- Top off a radar post on a small boat, so that a radar can be bolted down. 12 a year.
- Below: an upright aluminium tube, 70 mm outside and 62 mm inside. Its axis is the datum.
- Above: a flat aluminium tray, 4 mm thick, with the radar standing on it. Four M8 × 25 screws pass up into the radar from below, on a square of 140 mm about the axis. The radar's threads are 18 mm deep.
- A cable 8 mm thick and its plug come up the tube, through a 24 mm hole in the tray.
- Load: 13 kg of radar, cover and tray at 3 g, which with wind tips the joint by about 60 N m.
- The tray overhangs on all sides, and a key must reach the screws beside the tube.
- Salt spray from every side.

The screws stand well outside the tube, so the cap is a flange that carries their pull back to it. I use 8 mm 5052 plate, 190 mm square, welded to the tube.

Tipping by 60 N m across 140 mm pulls 430 N on a pair of screws. Tipping along a diagonal is worse for the plate: it pulls 300 N on a single screw, 64 mm outside the tube. That bends the plate by 19 N m, and stresses a strip as wide as the tube, 70 mm, to about 26 MPa. Beside the weld 5052 is softened and yields at about 65 MPa, so 8 mm is enough.

Cap and tray together are 12 mm thick, so an M8 × 25 screw has 13 mm in the radar and doesn't reach the bottom of its thread. The four holes are 9 mm, for easy alignment. They lie on the diagonals, where a key passes beside the tube.

The 24 mm centre hole matches the tray's. Corners are rounded to 20 mm. Outline and holes come from one laser cut, and paint follows welding.

The model, in build123d:

```python
"""Pedestal cap."""

from build123d import *

RADAR_SCREWS = (140, 140)
PEDESTAL_CAP_T = 8
UP, DOWN, FORE, AFT, PORT, STARBOARD = (Vector(v) for v in ((0, 0, 1), (0, 0, -1), (1, 0, 0), (-1, 0, 0), (0, 1, 0), (0, -1, 0)))
SIDES = (1, -1)
HANGING = (Align.CENTER, Align.CENTER, Align.MAX)


def at(x, y, z, way=UP):
    """A place whose Z points the given way; its X lies to port if that is along the boat, and forward if not."""
    way = Vector(way).normalized()
    lead = PORT if abs(way.X) > 0.7 else FORE
    return Plane((x, y, z), x_dir=lead - way * way.dot(lead), z_dir=way).location


def grid(length, width, z=0, way=UP):
    """Places at the corners of a rectangle."""
    return [at(a * length / 2, b * width / 2, z, way) for a in SIDES for b in SIDES]


def outline(*corners):
    """A face on XY through corners (x, y), or (x, y, radius) where they are rounded."""
    face = Face(Wire.make_polygon([c[:2] for c in corners]))
    for x, y, radius in (c for c in corners if len(c) > 2):
        face = face.fillet_2d(radius, [face.vertices().sort_by_distance((x, y, 0))[0]])
    return face if face.normal_at().Z > 0 else -face


def rectangle(x0, x1, y0, y1, radius=0):
    return outline(*((x, y, radius) if radius else (x, y) for x, y in ((x0, y0), (x1, y0), (x1, y1), (x0, y1))))


def upright(face, z0, z1):
    """A face drawn as (x, y), run upward."""
    return Solid.extrude(Plane.XY.offset(z0) * face, (0, 0, z1 - z0))


def bore(places, diameter, depth):
    """Sinks a hole under each place."""
    with Locations(*places):
        Cylinder(diameter / 2, depth, align=HANGING, mode=Mode.SUBTRACT)


with BuildPart() as part:
    add(upright(rectangle(-95, 95, -95, 95, 20), 0, PEDESTAL_CAP_T))
    bore([at(0, 0, PEDESTAL_CAP_T)], 24, PEDESTAL_CAP_T)
    bore(grid(*RADAR_SCREWS, PEDESTAL_CAP_T), 9, PEDESTAL_CAP_T)

result = part.part
```
